- Carries the motor that turns a robot's tool, centres a brake housing on the motor's shaft, and lets the belt be tensioned.
- Datum: motor axis; z = 0 is the motor's face, the shaft pointing to +z; +x looks at the driven pulley.
- Motor: 400 W, 60 mm square flange, 50 mm pilot 3 mm high. Four M5 screws on a 70 mm circle at 45° pass through into the brake housing.
- Brake housing: on the far face, with a 60 mm spigot 2 mm high.
- Seats: two cast pads at z = 8, each 50 × 18 mm, centred at y = ±52, with M6 threads at x = ±16.
- Belt pull 97 N at peak. Allow about 2.5 mm of travel each way.
- The motor's heat must leave through the pads.
- Closed housing. 600 a year.

Heat and alignment decide this part. 8 mm of 6061-T6 fills the space between motor and pads and conducts well to both sides. The outline, 64 × 124 mm, is laser cut.

The brake must run true to the shaft, so the 50 mm motor seat and the 60 mm spigot seat are bored in one set-up. The spigot seat is 2.5 mm deep, which leaves 0.5 mm under the spigot so that the faces meet first. It also leaves a rim of only 2 mm at the plate's long edges; below it the metal is 7 mm wide.

Four slots, 6.6 × 12 mm, let the plate slide 3 mm each way from centre. Two M4 threads run in from the rear edge to the rear slots. Jack screws there push against the fixed M6 screws and draw the motor away from the driven pulley, so one fitter can set the tension before clamping.

The part in OpenSCAD (millimetres):

```openscad
// Roll motor plate. Centres a 60 mm servo flange on one face and the brake's cup on the other.

$fn = 96;
eps = 0.01;

// ISO 273 medium
CLEARANCE_5 = 5.5;
CLEARANCE_6 = 6.6;

// 400 W
J4_MOTOR_PILOT = 50;
J4_MOTOR_PCD = 70;

PLATE = 8;
SLOT_LENGTH = 12;
ROLL_SLOTS = [[16, 52], [16, -52], [-16, 52], [-16, -52]];
PLATE_HALF = 62;
JACK_EDGE = 16;
CUP_SPIGOT = 60;
CUP_SPIGOT_H = 2;

// The edge of a plate behind its rear slots
edge = ROLL_SLOTS[3][0] - JACK_EDGE;


// A rounded rectangle.
module oblong(x0, x1, half, r) {
    offset(r)
        translate([x0 + r, r - half])
            square([x1 - x0 - 2 * r, 2 * (half - r)]);
}

module holes(d, z0, z1) {
    translate([0, 0, z0])
        cylinder(d = d, h = z1 - z0);
}

module motor_bolts() {
    for (a = [45 : 90 : 315])
        rotate([0, 0, a])
            translate([J4_MOTOR_PCD / 2, 0, 0])
                holes(CLEARANCE_5, -eps, PLATE + eps);
}

module slot() {
    travel = (SLOT_LENGTH - CLEARANCE_6) / 2;
    hull()
        for (x = [-travel, travel])
            translate([x, 0, 0])
                holes(CLEARANCE_6, -eps, PLATE + eps);
}

// A plate's slots, with the threads of its jack screws.
module slots(points) {
    for (point = points)
        translate(point)
            slot();
    for (point = [points[2], points[3]])
        translate([edge, point[1], PLATE / 2])
            rotate([90, 0, 90])
                holes(4, -eps, JACK_EDGE);
}

difference() {
    linear_extrude(PLATE)
        oblong(edge, -edge, PLATE_HALF, 6);
    holes(J4_MOTOR_PILOT, -eps, PLATE + eps);
    holes(CUP_SPIGOT, PLATE - CUP_SPIGOT_H - 0.5, PLATE + eps);
    motor_bolts();
    slots(ROLL_SLOTS);
}
```
